- Carries the piston's force out of a grapple's cylinder. It slides 75 mm each way, hundreds of times a day, into dust and grit.
- Datum: the piston's outer face on the base side.
- Piston: 33 mm long, M20 x 1.5 thread over its first 23 mm, then a 21 mm bore. Oil must not leak through between piston and rod.
- Guide bush and seals: for a 30 mm rod.
- Eye: welded on at the far end. The rod stands on the floor of its 30 mm socket, 187 mm from the datum.
- 62 kN push, 47 kN pull at the working pressure of 220 bar. When the jaws are pried, the cylinder's holding valve gives only at 280 bar: 79 kN push, 59 kN pull.
- The piston is put on last, from the base end, and must come off for new seals.
- 300 a year.

Pull is the harder case, since it all passes through the piston's thread. The thinnest section is the run-out groove at 17.7 mm: 59 kN / 246 mm² = 240 MPa when the jaws are pried. C45 takes that, as it yields at 305 MPa or more even when only normalised. It can be welded to the eye with preheat, and chromes well.

On push the piston bears on a shoulder at 33 mm, where the rod steps up to full size. A plain length just below 21 mm, ahead of the shoulder, centres the piston better than a thread would. It has a groove for an 18 x 2 O-ring, which closes the leak path through the piston.

The thread starts 1 mm inside the piston's face, so the rod's end never touches the cylinder's bottom.

The sliding length is ground to 29.9 mm and then hard chromed, which leaves room for the chrome and for running play in 30 mm. Grit would soon score bare C45 and cut the seals. The far end is plain, with a small chamfer, and stands in the eye's socket.

CAD program (build123d, mm):

```python
"""Piston rod."""

from math import cos, radians, sin
from build123d import *

def polar(r, angle, centre=(0, 0)):
    return centre[0] + r * cos(radians(angle)), centre[1] + r * sin(radians(angle))


RELIEF_DEPTH = 1.15
PIVOT_X = 149
OPEN_ANGLE = 7
LEVER = 47.5
LEVER_ANGLE = 97
LEVER_AT = polar(LEVER, LEVER_ANGLE)
EYE_X = PIVOT_X + LEVER_AT[0]
ROD_D = 30
BASE_L = 56
END_T = 10
END_SPIGOT = 3
PISTON_L = 33
BARREL_AT = BASE_L + END_T
RETRACT = round(2 * (LEVER_AT[0] - polar(LEVER, LEVER_ANGLE + OPEN_ANGLE)[0]), 1)
PISTON_AT = BARREL_AT + END_SPIGOT + RETRACT
ROD_SEAT, ROD_GROUND = 19, ROD_D - 0.1  # ground under size for its chrome and its play
ROD_L = 2 * EYE_X - ROD_SEAT - PISTON_AT
PISTON_THREAD, PISTON_THREAD_L, PISTON_SPIGOT = 20, 23, 21
ROD_O_GROOVE = (18, 27, 29.7)
PISTON_THREAD_RELIEF = (PISTON_THREAD - 2 * RELIEF_DEPTH, PISTON_THREAD_L - 2, PISTON_THREAD_L + 1)


def chamfered(corners):
    """The (r, z) points of a turned section; a third number on a corner is its chamfer."""
    points = []
    for k, corner in enumerate(corners):
        here = Vector(*corner[:2])
        if len(corner) == 2:
            points.append(corner)
        else:
            for other in (corners[k - 1], corners[(k + 1) % len(corners)]):
                p = here + (Vector(*other[:2]) - here).normalized() * corner[2]
                points.append((p.X, p.Y))
    return points


def section(corners):
    with BuildSketch(Plane.XZ) as sketch:
        Polygon(*chamfered(corners), align=None)
    return sketch.sketch


def groove(root, start, end, mouth):
    """The section of a groove from its root diameter out, or in, to the diameter at its mouth."""
    return section([(root / 2, start), (mouth / 2, start), (mouth / 2, end), (root / 2, end)])


ROD_SECTION = [(0, 1), (PISTON_THREAD / 2, 1, 1), (PISTON_THREAD / 2, PISTON_THREAD_RELIEF[2]), (PISTON_SPIGOT / 2 - 0.02, PISTON_THREAD_RELIEF[2] + 1), (PISTON_SPIGOT / 2 - 0.02, PISTON_L),
               (ROD_GROUND / 2, PISTON_L, 0.7), (ROD_GROUND / 2, ROD_L, 1), (0, ROD_L)]

with BuildPart() as rod:
    revolve(section(ROD_SECTION))
    revolve(groove(*PISTON_THREAD_RELIEF, PISTON_THREAD), mode=Mode.SUBTRACT)
    revolve(groove(*ROD_O_GROOVE, PISTON_SPIGOT), mode=Mode.SUBTRACT)

result = rod.part
```
